A swing clamp's arm needs a side stop beside its clamped position, fixed to the cylinder's front face.

Heights are from that face, other distances from the rod's axis. A 17.92 mm pilot stands 3 mm high, with an 11.97 mm rod through it. M5 threads lie on a 22 mm square; M5 x 20 screws with 10 mm washers are to be used, and the corner beside the stop may stay empty.

The clamped arm lies parallel to two sides of that square and, seen from the front, swings away anticlockwise. Its flank is flat and 8 mm off the axis, from 6 mm outward; nearer in, its root is round, 9 mm in radius. The arm lies 20.5 to 30 mm up and moves 10 mm further out before it swings away from the stop. Its hub comes down to 10 mm.

Set the stop 0.1 mm off the flank. It takes 12.8 N m from a knock. The arm may be set up to 10 degrees further round, away from the stop, and the stop must follow. We need 1,200 a year; coolant is present.

The stop must reach past the arm's outermost straight position, where the near face is 30.5 mm up. The lug ends at 33 mm, which leaves 2.5 mm of overlap, 2.2 mm of it below the lug's chamfer. Plate and lug are one piece of 6061-T6, milled from a slice of angle whose upright leg becomes the lug.

Contact starts 13.5 mm from the axis, so 12.8 N m presses with about 950 N. With the arm furthest out, that bends the 12.5 mm wide lug by about 950 × 24 = 23 N m at its foot, or some 130 MPa. The lug's face toward the arm is bevelled near the rod to clear the arm's round root.

The plate is 8 mm thick, which leaves 2 mm under the hub. An 18 mm recess centres it on the pilot. Three curved slots, 6 mm wide, let it turn 17.8 degrees. Their near ends bear on the screws in the standard position, so a knock is not left to friction.

CAD program (build123d, mm):

```python
"""Front plate. Z = 0 is the cylinder's front face; the clamped arm points toward -X, and the stop stands on its +Y side."""

import math
from build123d import *

EDGE = 0.3  # broken edges
LEAD_IN = 0.5
M5 = 5
HOLE_PITCH = 22  # UNITOP pattern for a 20 mm bore
PILOT_D = 18
ARM_H = 16
PLATE_W, PLATE_H, PLATE_T = 41, 36, 8
PLATE_TOP_W, PLATE_SIDE_H, PLATE_CORNER_R = 27, 12, 24
PLATE_BLEND_R = 1.5
PLATE_NOTCH_R = (PLATE_W - PLATE_TOP_W) / 2
LUG_L, LUG_W, LUG_SIDE_H = 33, 12.5, 8
LUG_BEVEL_W, LUG_GAP = 5, 0.1  # the arm is set to the lug with a feeler before it is tightened on the rod
PLATE_HOLE_D, PLATE_RECESS = 13, 3.5
SCREW_CIRCLE_R = HOLE_PITCH / math.sqrt(2)
PLATE_SCREW_ANGLES = (45, -45, -135)
SLOT_W, SLOT_TO = 6, 16  # degrees from the screw to the far end's centre
SLOT_FROM = math.degrees((SLOT_W - M5) / 2 / SCREW_CIRCLE_R)


def rims(part, d, *heights):
    """The circular edges of one diameter about Z at these heights."""
    circles = part.edges().filter_by(GeomType.CIRCLE)
    return [e for e in circles if abs(2 * e.radius - d) < 1e-4 and any((e.arc_center - Vector(0, 0, z)).length < 1e-4 for z in heights)]


def plate_outline():
    """Four flats joined by arcs; beside the lug the corner is cut away."""
    top, side = (PLATE_TOP_W / 2, PLATE_H / 2), (PLATE_W / 2, PLATE_SIDE_H / 2)
    with BuildSketch() as outline:
        with BuildLine():
            Line((-top[0], top[1]), top)
            RadiusArc(top, side, PLATE_CORNER_R)
            Line(side, (side[0], -side[1]))
            RadiusArc((side[0], -side[1]), (top[0], -top[1]), PLATE_CORNER_R)
            Line((top[0], -top[1]), (-top[0], -top[1]))
            RadiusArc((-top[0], -top[1]), (-side[0], -side[1]), PLATE_CORNER_R)
            Line((-side[0], -side[1]), (-side[0], side[1]))
            notch = CenterArc((-side[0], side[1] + PLATE_NOTCH_R), PLATE_NOTCH_R, -90, 90)
            Line(notch @ 1, (-top[0], top[1]))
        make_face()
        fillet([v for v in outline.vertices() if v.X > 0 or v.Y < side[1] + EDGE], PLATE_BLEND_R)
    return outline.sketch


def lug_outline():
    """The lug's section: its -Y face lies along the arm's flank, and is bevelled near the rod."""
    far, top, under = -PLATE_TOP_W / 2, PLATE_H / 2, ARM_H / 2 + LUG_GAP
    near = far + LUG_W
    with BuildSketch() as outline:
        Polygon((far, under), (near - LUG_BEVEL_W, under), (near, top - LUG_SIDE_H), (near, top), (far, top), align=None)
    return outline.sketch


with BuildPart() as plate:
    extrude(plate_outline(), PLATE_T, dir=(0, 0, 1))
    extrude(Plane.XY.offset(PLATE_T) * lug_outline(), LUG_L - PLATE_T, dir=(0, 0, 1))
    chamfer(plate.faces().sort_by(Axis.Z)[0].edges(), LEAD_IN)
    chamfer(plate.faces().sort_by(Axis.Z)[-1].edges(), EDGE)
    with Locations(Plane.XY.rotated((180, 0, 0))):
        CounterBoreHole(PLATE_HOLE_D / 2, PILOT_D / 2, PLATE_RECESS, PLATE_T)
    chamfer(rims(plate, PILOT_D, 0) + rims(plate, PLATE_HOLE_D, PLATE_RECESS), LEAD_IN)
    with BuildSketch():
        for angle in PLATE_SCREW_ANGLES:
            with BuildLine(mode=Mode.PRIVATE):
                centre_line = CenterArc((0, 0), SCREW_CIRCLE_R, angle - SLOT_TO, SLOT_TO - SLOT_FROM)
            SlotArc(centre_line, SLOT_W)
    extrude(amount=PLATE_T, mode=Mode.SUBTRACT)

result = plate.part
```
